- Deck of a wheeled robot cart: 720 mm to fill with equal pieces laid side by side, between two side rails 945 mm apart and 45 mm high. The top is flush with the rails.
- A plate under each end ties the deck to the rails. Its M8 screws stand 22.5 mm from the pieces' ends, every 45 mm across the deck.
- Fixtures must bolt on anywhere from above, with the cart's M8 slot nuts for 10 mm slots.
- Worst load: a robot's base pulls or pushes with 833 N at each of two screws, 270 and 495 mm from one end. Beams beneath spread it to the neighbours.
- The same piece also ties the two rear legs, 945 mm apart and 90 mm deep, at deck and shelf height.
- Dry chips, coolant mist.
- 1,800 a year: seven deck places and two cross-members a cart. The deck's eighth place has a cable hole and is a separate part.

Screws anywhere along the length means a slotted surface, so this is a T-slot extrusion cut to 945 mm. A 90 x 45 mm section fills the deck with eight pieces, where 45 x 45 would take sixteen. It is also as deep as the rear legs, so one length serves both jobs.

Its slots lie 45 mm apart, which matches the end plates: two screws hold each end from below. The same slots on top take the fixtures.

Suppose one plank had to carry the robot's two screws alone. The moment is about 285 N m, and 285 / 12.1 cm³ = 24 MPa, far below yield for 6063-T6. It would still sag some 1.2 mm, so the beams beneath are needed for stiffness and not for strength. A solid plate 10 mm thick would be over thirty times less stiff.

The piece needs only a square saw cut at both ends and blue anodising against coolant.

The model, in FreeCAD:

```python
"""Plank."""

import math
import FreeCAD as App
import Part
from FreeCAD import Vector

G = 45  # profile grid
LONG_L = 21 * G
SLOT_W = 10
SLOT_LIP = 4.5
SLOT_DEEP = 13.5
CORE_D = 6.8


def polar(r, angle):
    return r * math.cos(math.radians(angle)), r * math.sin(math.radians(angle))


def profile_section(cells):
    """Outline, voids and core holes of the T-slot profile, 45 x 45 or 90 x 45."""
    reach = (cells - 1) * G / 2
    cores = sorted({(-reach, 0), (reach, 0)})
    half = [(SLOT_W / 2 + 1.5, 0), (SLOT_W / 2, 1.5), (SLOT_W / 2, SLOT_LIP), (10.3, SLOT_LIP), (10.3, 10), (6.8, SLOT_DEEP)]
    slot = [(-u, v) for u, v in half] + half[::-1]
    corner = [(u + G / 2 - 2, 2 - v) for u, v in (polar(2, a) for a in (90, 60, 30, 0))]
    rim, voids = [], []
    for side in range(4):
        c, s = (round(v) for v in polar(1, 90 * side))
        along, out = ([x for x, _ in cores], G / 2) if side % 2 == 0 else ([0], G / 2 + reach)
        on_side = lambda points, shift: [((u + shift) * c - (v - out) * s, (u + shift) * s + (v - out) * c) for u, v in points]
        rim += [p for shift in along for p in on_side(slot, shift)] + on_side(corner, along[-1])
        voids.append(on_side([(12.5, 2.2), (20.3, 2.2), (20.3, 10), (12.5, 10)], along[-1]))
    if cells == 2:
        wall = [(10, -20.3), (10, -11.6), (14.5, -7), (14.5, 7), (10, 11.6), (10, 20.3)]
        voids.append(wall + [(-x, -y) for x, y in wall])
    return rim, voids, cores


def prism(points, length):
    outline = Part.makePolygon([Vector(x, y, -length / 2) for x, y in points + points[:1]])
    return Part.Face(outline).extrude(Vector(0, 0, length))


def profile(cells, length):
    """A length along z about its middle, the wide side along x."""
    rim, voids, cores = profile_section(cells)
    holes = [prism(void, length) for void in voids]
    holes += [Part.makeCylinder(CORE_D / 2, length, Vector(x, y, -length / 2)) for x, y in cores]
    return prism(rim, length).cut(holes)


result = profile(2, LONG_L)
Part.show(result)
```
